- Passes the torque of a gearmotor to a separate drive shaft whose axis may lie up to 0.8 mm off to any side.
- Datum: the axis of a cross pin, 4 mm thick and 20 mm long, in the gearmotor's 8 mm shaft. That shaft ends 4 mm further on.
- The drive shaft begins at 6.2 mm with a flat tang, 6 mm thick and 15.7 mm wide, which ends at a shoulder at 11.8 mm.
- On the motor's side, a seal housing ends 4 mm before the pin's axis.
- 4.1 N m peak, reversing, at 53 rpm.
- The place is flooded with pool water and can't be greased.
- It must go together by pushing along the axis.
- Yearly need: 24,000.

Two shafts that are parallel but offset call for an Oldham disc: it slides along the pin one way and along the tang the other. Acetal does that in water without grease.

The disc is 28 mm across and 14.8 mm long. A web of 1.8 mm near its middle separates two crossed slots, each 0.15 mm wider than what it takes. The mould parts at this web, so each half forms one slot. Lead-ins of 0.6 mm help blind assembly.

An eye leaves 0.8 mm all round the motor's shaft, which is the offset asked for. The pin then bears from 4.8 to 10 mm radius. At 4.1 N m each end presses with 277 N along 5.2 mm. A round pin meets the slot's flat wall in a line, so the pressure there peaks at about 160 N/mm² (Hertz, with acetal's modulus at 2,800 N/mm²), well over acetal's yield of some 65 N/mm². The pin therefore beds in: a groove 0.8 mm wide and 0.04 mm deep in each wall brings the mean down to 65 N/mm². That adds under 0.1 mm to the slot's play, which a slow drive can bear. Sliding will wear the groove deeper, so measure the play after a long run in pool water at 4.1 N m, reversing, with the shafts 0.8 mm off.

Pockets beside the slots leave walls of about 3.5 mm and a rim of about 2.5 mm, so no thick lump shrinks and pinches a slot.

The model, in CadQuery:

```python
"""Coupler. An Oldham disc. It slides along the gearmotor's cross pin one way and along the drive shaft's tang the other, and so takes up their offset.

z runs along the shafts, from the motor to the drive shaft. The cross pin's axis lies along y at z = 166."""

import math
import cadquery as cq

DRAFT = 1
TANG_W = 6
COUPLER_D, COUPLER_FROM, COUPLER_TO, COUPLER_WEB, COUPLER_RIM, COUPLER_WALL, COUPLER_FLOAT = 28, 162.6, 177.4, (170.2, 172), 2.6, 3.6, 0.8
CROSS_PIN = (4, 20)
GEAR_SHAFT = 8


def slope(degrees):
    return math.tan(math.radians(degrees))


inside, eye = COUPLER_D / 2 - COUPLER_RIM, GEAR_SHAFT / 2 + COUPLER_FLOAT
middle = sum(COUPLER_WEB) / 2
coupler = (
    cq.Workplane("XZ")
    .polyline([
        (0, COUPLER_FROM),
        (COUPLER_D / 2 - (middle - COUPLER_FROM) * slope(DRAFT), COUPLER_FROM),
        (COUPLER_D / 2, middle),
        (COUPLER_D / 2 - (COUPLER_TO - middle) * slope(DRAFT), COUPLER_TO),
        (0, COUPLER_TO),
    ])
    .close()
    .revolve(360, (0, 0, 0), (0, 1, 0))
)
for face, floor, width, turn in ((COUPLER_FROM, COUPLER_WEB[0], CROSS_PIN[0], 90), (COUPLER_TO, COUPLER_WEB[1], TANG_W, 0)):
    pocket = cq.Sketch().circle(inside).rect(COUPLER_D, width + 2 * COUPLER_WALL, angle=turn, mode="s")
    if turn:
        pocket = pocket.circle(eye + COUPLER_RIM, mode="s").circle(eye)
    pocket = pocket.rect(2 * inside, width + 0.15, angle=turn).clean()
    coupler = coupler.cut(cq.Workplane("XY", origin=(0, 0, face)).placeSketch(pocket).extrude(floor - face))

    lead_in = (
        cq.Workplane("XY", origin=(0, 0, face))
        .rect(2 * inside, width + 1.2)
        .workplane(offset=math.copysign(0.6, floor - face))
        .rect(2 * inside - 1.2, width)
        .loft(ruled=True)
        .rotate((0, 0, 0), (0, 0, 1), turn)
    )
    coupler = coupler.cut(lead_in)

result = coupler
```
